- Job: house a clutch slave cylinder's piston; pass 1,000 N to the gearbox. 50,000 yearly.
- Datum: bore axis, x toward fork, y toward bolts, z up. Bearings run from +x toward +y.
- Gearbox: face z=-17.5; M8 bolts x=25.5/61.5, y=26.
- Piston: 20.57 mm diameter; seal's lip sweeps x=24.5–57.5. Its tip and a 16 mm spring meet the floor at x=6.5.
- Boot: 24 mm groove, x=77.5–80; 26 mm lip to x=82.
- Pipe: M10x1, DIN 74234 F, at (1.5,37,10), 67° off upright, bearing 107°.
- Bleeder: M7x1, 10 mm engagement; cone seats on a 3 mm rim 15.9 mm deep; at (26,-5.5,37.5), 34° off upright, bearing -35°.
- M8 brackets: (61.5,4,31.5), upright; (0.5,20.5,26), 30° off upright, bearing 64°.
- Brake fluid: 3 MPa, proof 10 MPa; -40 to +120 °C; road salt.

The body must hold pressure and place six interfaces on one piece. I sand cast it in iron, solid, and machine the bore and ports.

The 29 mm barrel leaves 4.2 mm of wall round the 20.64 mm bore. At the 22 mm run-out the wall is 3.5 mm, and 10 MPa gives a hoop stress of 37 MPa. The run-out frees the hone and takes both fluid drillings, well behind the seal's sweep. The dished floor centres the spring, and a 20° lead-in helps the seal enter.

The mould parts through the axis, but beyond the barrel it must rise with the block's underside and the inlet boss, which is widest at z=10 by its port; a flat parting would lock the pattern there. Walls have draft, and the bleed tower's overhanging side falls straight to the barrel so that the pattern draws. Two lugs reach out to the bolts, with 9 mm clearance holes. Their feet are machined 3 mm below the barrel.

A stub on the closed end carries a centre hole for turning. In a plain 4 mm drilling a 60° lathe centre would bear only on the sharp rim, so the hole has a 60° countersink, 6 mm across at the stub's end. The centre's tip reaches 5.2 mm deep, where a 4 mm deep drilling with its point would also end; drilled 5 mm deep, the hole keeps the tip 1 mm clear of the bottom. The outside is painted against salt; bore, threads and machined faces stay bare.

The model, in FreeCAD:

```python
"""Body."""

import math

import FreeCAD as App
import Part
from FreeCAD import Vector

X, Y, Z = Vector(1, 0, 0), Vector(0, 1, 0), Vector(0, 0, 1)


def tan(angle):
    return math.tan(math.radians(angle))


def point(d):
    """The length of a drill's point."""
    return d / 2 / tan(POINT / 2)


def leaning(at, lean, toward, offset=0):
    """A placement whose Z axis leans from the upright, toward a bearing that is counted from +X."""
    turn = App.Rotation(Z, toward) * App.Rotation(Y, lean)
    return App.Placement(Vector(at) + turn.multVec(Z * offset), turn)


DRAFT, END_DRAFT, STOCK, CAST_EDGE = 1.5, 3, 1.5, 1.5
BARREL_D, BARREL_EDGE, MOUTH_X = 29, 3, 82
STUB_D, STUB_L, STUB_EDGE, CENTRE_D, CENTRE_DEPTH = 11.5, 6.5, 1, 4, 5
CENTRE_SINK_D, CENTRE_ANGLE = 6, 60  # seat for the lathe's centre, whose tip stays clear of the drilling's bottom
CENTRE_WAY = (90, 180)
CENTRE = leaning((-STUB_L, 0, 0), *CENTRE_WAY)
SEAM_H, SEAM_R, SEAM_GAP = 0.15, 1.2, (22, 29)
LUG_D, LUG_Y, LUG_TOP, BOLT_HOLE = 18, 26, 10, 9  # clearance for M8, ISO 273
LUG_XS = (25.5, 61.5)
PAD_Z, PAD_Y, GUSSET_SLOPE, GUSSET_R = -17.5, 16, 40, 4  # mounting face, clear of barrel and boot
WEB_X, WEB_Y, WEB_R = 5, 21, 3.5  # between the inlet and the first lug
BOSS, BOSS_D = leaning((61.5, 4, 31.5), 0, 0), 16
TOWER_LEAN, TOWER_TOWARD, TOWER_W, TOWER_L, TOWER_R, TOWER_DRAFT = 34, -35, 16, 18, 7.5, 1.2
BLEED = leaning((26, -5.5, 37.5), TOWER_LEAN, TOWER_TOWARD)
BRACKET_LEAN, BRACKET_TOWARD = 30, 64
BRACKET = leaning((0.5, 20.5, 26), BRACKET_LEAN, BRACKET_TOWARD)
INLET_LEAN, INLET_TOWARD, INLET_D, INLET_L, INLET_EDGE = 67, 107, 16.5, 36, 2
INLET = leaning((1.5, 37, 10), INLET_LEAN, INLET_TOWARD)
BLOCK_FRONT = leaning(BRACKET.Base, 70, -120, 8)
BLOCK_SIDE = leaning(BRACKET.Base, 90 - DRAFT, -22, 7.5)
BLOCK_BACK = leaning((0, 32, 0), 80, 90)
BLOCK_TOP = leaning(BRACKET.Base, BRACKET_LEAN, BRACKET_TOWARD, STOCK)
BLOCK_END = leaning((-9, 0, 0), 90 - DRAFT, 180)
BLOCK_R, BLOCK_END_R, SOLE_R = 7, 4, 2.5
SOLE = [(-10, -SOLE_R), (22, -SOLE_R, 10), (45, 25)]
BLOCK_BLEND, INLET_BLEND, STUB_BLEND, LUG_BLEND, BOSS_BLEND, TOWER_BLEND = 4, 3.5, 2, 2.5, 3, 2.5
BORE_D, FLOOR_X, LEAD_L, LEAD_ANGLE = 20.64, 6.5, 2, 20
RELIEF_D, RELIEF_X, HONED_X = 22, 13, 15  # run-out for the hone; it also leads the air under the bore's crown to the bleed passage
DISH_D = 17  # the floor is dished at 45 degrees and centres the spring's foot
DISH_X = FLOOR_X + (RELIEF_D - DISH_D) / 2
GROOVE_X, GROOVE_W, GROOVE_D, LIP_D = 77.5, 2.5, 24, 26
CHAMFER = 0.4
POINT, SINK = 118, 0.2
M8 = (8, 1.25, 10, 2.5, 15)
M10X1 = (10, 1, 7.5, 2, 11)  # port for a 4.75 mm brake pipe with the flare DIN 74234 F
M7X1 = (7, 1, 11, 2.5, 15)
UNDERCUT_D, UNDERCUT_W = 10.3, M10X1[-1] - M10X1[2]  # the inlet's thread runs out into it, so that the pipe's nut reaches the flare
PASSAGE_D, INLET_PASSAGE, BLEED_PASSAGE = 3, 33, 39
ALONG_BORE = leaning((0, 0, 0), 90, 0)
TURNED = ALONG_BORE * App.Placement(Vector(), App.Rotation(Z, 120))


def rounded(corners, across, up):
    """Edges from the first corner to the last: (u, v), or (u, v, radius) where they are rounded."""
    points = [across * corner[0] + up * corner[1] for corner in corners]
    edges, start = [], points[0]
    for before, corner, after, (_, _, *radius) in zip(points, points[1:], points[2:], corners[1:]):
        if not radius:
            edges.append(Part.LineSegment(start, corner).toShape())
            start = corner
            continue
        r = radius[0]
        back, ahead = (before - corner).normalize(), (after - corner).normalize()
        half = back.getAngle(ahead) / 2
        leave, rejoin = corner + back * (r / math.tan(half)), corner + ahead * (r / math.tan(half))
        middle = corner + (back + ahead).normalize() * (r / math.sin(half) - r)
        edges.append(Part.LineSegment(start, leave).toShape())
        edges.append(Part.Arc(leave, middle, rejoin).toShape())
        start = rejoin
    edges.append(Part.LineSegment(start, points[-1]).toShape())
    return edges


def outline(corners, across):
    """An upright face through corners (u, v), or (u, v, radius) where they are rounded; the first one is sharp."""
    return Part.Face(Part.Wire(rounded([*corners, corners[0]], across, Z)))


def placed(shape, place):
    shape.Placement = place
    return shape


def revolved(corners, place):
    """A round solid about the Z axis of a placement, from corners (r, z)."""
    return placed(outline(corners, X).revolve(Vector(), Z, 360), place)


def outside(plane):
    """All that lies on the side of a plane that its normal points to."""
    return placed(Part.makeBox(200, 200, 200, Vector(-100, -100, 0)), plane)


def merged(shape):
    """The shape with its split faces and edges joined."""
    unify = Part.ShapeUpgrade.UnifySameDomain(shape, True, True, True)
    unify.build()
    return unify.shape()


def new_edges(whole, *parts):
    """The edges of a whole that none of its parts had."""
    old = Part.makeCompound([edge for part in parts for edge in part.Edges if not edge.Degenerated])
    return [edge for edge in whole.Edges if not edge.Degenerated
            and Part.Vertex(edge.valueAt(sum(edge.ParameterRange) / 2)).distToShape(old)[0] > 0.001]


def steep_edges(shape, least):
    """The edges whose direction has at least this much of the upright."""
    return [edge for edge in shape.Edges if abs(edge.tangentAt(sum(edge.ParameterRange) / 2).z) > least]


def wall_on(part, plane):
    """The flat face of a part that is parallel to a plane."""
    normal = plane.Rotation.multVec(Z)
    return next(face for face in part.Faces
                if isinstance(face.Surface, Part.Plane) and face.normalAt(0, 0).cross(normal).Length < 0.0001)


def tap_drill(d, pitch):
    return math.ceil((d - pitch) * 10) / 10


def drilled(place, d, depth):
    return revolved([(0, 0), (d / 2, 0), (d / 2, -depth), (0, -depth - point(d))], place)


def tapped(place, d, pitch, thread, lead, depth):
    core = tap_drill(d, pitch)
    return revolved([(0, 1), (d / 2 + SINK + 1, 1), (d / 2, -SINK), (d / 2, -thread), (core / 2, -thread - lead * pitch),
                     (core / 2, -depth), (0, -depth - point(core))], place)


def barrel():
    """Cast solid; both ends are slightly coned for draft."""
    r, end = BARREL_D / 2, MOUTH_X + STOCK
    slope = r * tan(END_DRAFT)
    return revolved([(0, 0), (r, slope, BARREL_EDGE), (r, end), (0, end + slope)], TURNED)


def stub():
    """Carries the centre hole on the closed end."""
    r = STUB_D / 2
    return revolved([(0, -STUB_L), (r, -STUB_L + r * tan(END_DRAFT), STUB_EDGE), (r + 0.3, FLOOR_X - 2), (0, FLOOR_X - 2)],
                    TURNED)


def block():
    """The block over the closed end: flat walls with rounded corners under a slanted seat for the pipe bracket, down to just below the parting."""
    part = Part.makeBox(60, 60, 60, Vector(-30, -15, -5))
    for wall in (BLOCK_FRONT, BLOCK_SIDE, BLOCK_BACK, BLOCK_TOP):
        part = part.cut(outside(wall))
    part = part.makeFillet(BLOCK_R, steep_edges(wall_on(part, BLOCK_SIDE), 0.8))
    part = part.cut(outside(BLOCK_END))
    part = part.makeFillet(BLOCK_END_R, steep_edges(wall_on(part, BLOCK_END), 0.6))
    below = outline([*SOLE, (45, -10), (-10, -10)], Y).extrude(X * 60).translated(Vector(-30, 0, 0))
    whole = merged(part.cut(below))
    return whole.makeFillet(SOLE_R, new_edges(whole, part, below))


def lug_plan(x, webbed, z):
    """The outline of a lug at a height; it shrinks both ways from the parting."""
    inset = abs(z) * tan(DRAFT)
    r = LUG_D / 2 - inset
    corners = [(x - r, LUG_Y)]
    if webbed:
        corners += [(x - r, WEB_Y - inset, WEB_R + inset), (WEB_X + inset, WEB_Y - inset, WEB_R - inset),
                    (WEB_X + inset, inset)]
    else:
        corners += [(x - r, inset)]
    corners += [(x + r, inset), (x + r, LUG_Y)]
    end = Part.Arc(Vector(x + r, LUG_Y, 0), Vector(x, LUG_Y + r, 0), Vector(x - r, LUG_Y, 0)).toShape()
    return Part.Wire([*rounded(corners, X, Y), end]).translated(Vector(0, 0, z))


def lugs():
    """Both mounting lugs, drafted both ways from the parting; a gusset leads from each foot up to the barrel."""
    foot = PAD_Z - STOCK
    first, second = LUG_XS
    below = outline(
        [(-1, foot + (PAD_Y + 1) * tan(GUSSET_SLOPE)), (PAD_Y, foot, GUSSET_R), (45, foot), (45, foot - 5), (-1, foot - 5)],
        Y).extrude(X * MOUTH_X)
    parts = []
    for x, webbed in ((first, True), (second, False)):
        part = Part.makeLoft([lug_plan(x, webbed, z) for z in (foot, 0, LUG_TOP)], True, True).cut(below)
        walls, flats = [], []
        for face in part.Faces:
            u0, u1, v0, v1 = face.ParameterRange
            upright = abs(face.normalAt((u0 + u1) / 2, (v0 + v1) / 2).z) < 0.5
            (walls if upright else flats).extend(face.Edges)
        parts.append(part.makeFillet(CAST_EDGE, [edge for edge in flats if edge.CenterOfMass.y > 1
                                                 and any(edge.isSame(wall) for wall in walls)]))
    return Part.makeCompound(parts)


def boss():
    r, height = BOSS_D / 2, BOSS.Base.z
    return revolved([(0, STOCK), (r - STOCK * tan(DRAFT), STOCK), (r + height * tan(DRAFT), -height), (0, -height)], BOSS)


def tower():
    """The bleed screw's tower; its overhanging side falls straight to the barrel, so that the pattern draws."""
    x, y, z = BLEED.Base
    run, rise = TOWER_L / 2 * math.cos(math.radians(TOWER_LEAN)), TOWER_L / 2 * math.sin(math.radians(TOWER_LEAN))
    wide, narrow = TOWER_W / 2 + z * tan(TOWER_DRAFT), TOWER_W / 2 - z * tan(TOWER_DRAFT)
    side = outline([(-run, z + rise), (-run - (z + rise) * tan(TOWER_LEAN), 0),
                    (run + (z - rise) * tan(TOWER_DRAFT), 0), (run, z - rise)], X)
    side = side.extrude(Y * (2 * TOWER_W)).translated(Vector(0, -TOWER_W, 0))
    front = outline([(-wide, 0), (wide, 0), (narrow, 2 * z), (-narrow, 2 * z)], Y)
    front = front.extrude(X * (4 * z)).translated(Vector(-2 * z, 0, 0))
    part = side.common(front)
    part = part.makeFillet(TOWER_R, steep_edges(part, 0.7))
    top = max(part.Faces, key=lambda face: face.CenterOfMass.z)
    part = part.makeFillet(CAST_EDGE, top.Edges)
    part = part.rotated(Vector(), Z, TOWER_TOWARD).translated(Vector(x, y, 0))
    return part.cut(outside(leaning((1, 0, 0), 90, 180)))


def inlet():
    r = INLET_D / 2
    return revolved([(0, 0), (r, 0, INLET_EDGE), (r, -INLET_L, r - 1), (0, -INLET_L)], INLET)


def seam():
    """What is left of the flash along the parting; it is ground off at the tower's foot."""
    sunk = SEAM_R - SEAM_H
    r, s = BARREL_D / 2 - sunk, STUB_D / 2 - sunk
    (start, end), fade = SEAM_GAP, 2 * SEAM_H
    runs = ([(STUB_EDGE - STUB_L, -s), (0.3 + sunk, -s - 0.3), (0.7 + sunk, -r), (start - 3, -r), (start, fade - r)],
            [(end, fade - r), (end + 3, -r), (MOUTH_X, -r)])
    parts = []
    for run in runs:
        bends = [(u, v, BARREL_EDGE - sunk) for u, v in run[1:-1]]
        path = Part.Wire(rounded([run[0], *bends, run[-1]], X, Y))
        origin = Vector(run[0][0], run[0][1], 0)
        step = Vector(run[1][0], run[1][1], 0) - origin
        across = App.Rotation(Vector(-step.y, step.x, 0), Z, step, "ZXY")
        section = placed(Part.Wire([Part.makeCircle(SEAM_R)]), App.Placement(origin, across))
        parts.append(path.makePipeShell([section], True, False))
    return Part.makeCompound(parts)


def casting():
    """The body as it leaves the sand, with stock on the faces that are machined."""
    part = barrel()
    for feature, blend in ((block, BLOCK_BLEND), (inlet, INLET_BLEND), (stub, STUB_BLEND),
                           (lugs, LUG_BLEND), (boss, BOSS_BLEND), (tower, TOWER_BLEND)):
        added = feature()
        whole = merged(part.fuse(added))
        part = whole.makeFillet(blend, new_edges(whole, part, added))
    return merged(part.fuse(seam()))


bore, groove, lip, lip_x = BORE_D / 2, GROOVE_D / 2, LIP_D / 2, GROOVE_X + GROOVE_W
body = casting()
# Bore with its dished floor, its run-out and its lead-in for the seal, mouth, and groove for the boot
body = body.cut(revolved([
    (0, FLOOR_X), (DISH_D / 2, FLOOR_X), (RELIEF_D / 2, DISH_X), (RELIEF_D / 2, RELIEF_X), (bore, HONED_X),
    (bore, MOUTH_X - LEAD_L), (bore + LEAD_L * tan(LEAD_ANGLE), MOUTH_X),
    (lip - CHAMFER, MOUTH_X), (lip, MOUTH_X - CHAMFER), (lip, lip_x), (groove, lip_x), (groove, GROOVE_X),
    (BARREL_D, GROOVE_X), (BARREL_D, MOUTH_X + 5), (0, MOUTH_X + 5)], ALONG_BORE))
# Mounting face and bolt holes
body = body.cut(outside(leaning((0, 0, PAD_Z), 180, 0)))
for x in LUG_XS:
    body = body.cut(Part.makeCylinder(BOLT_HOLE / 2, 2 * BARREL_D, Vector(x, LUG_Y, -BARREL_D)))
# Faced and tapped seats for brackets
for seat in (BOSS, BRACKET):
    body = body.cut(placed(Part.makeCylinder(BOSS_D, 2 * STOCK), seat))
    body = body.cut(tapped(seat, *M8))
# Ports, each with a cone seat and a passage to the closed end of the bore
for port, thread, depth in ((INLET, M10X1, INLET_PASSAGE), (BLEED, M7X1, BLEED_PASSAGE)):
    body = body.cut(tapped(port, *thread))
    body = body.cut(drilled(port, PASSAGE_D, depth))
body = body.cut(placed(Part.makeCylinder(UNDERCUT_D / 2, UNDERCUT_W, Vector(0, 0, -M10X1[-1])), INLET))
# Centre hole and its countersink
body = body.cut(drilled(CENTRE, CENTRE_D, CENTRE_DEPTH))
body = body.cut(revolved([(0, 0), (CENTRE_SINK_D / 2, 0), (0, -CENTRE_SINK_D / 2 / tan(CENTRE_ANGLE / 2))], CENTRE))

result = merged(body)
Part.show(result)
```
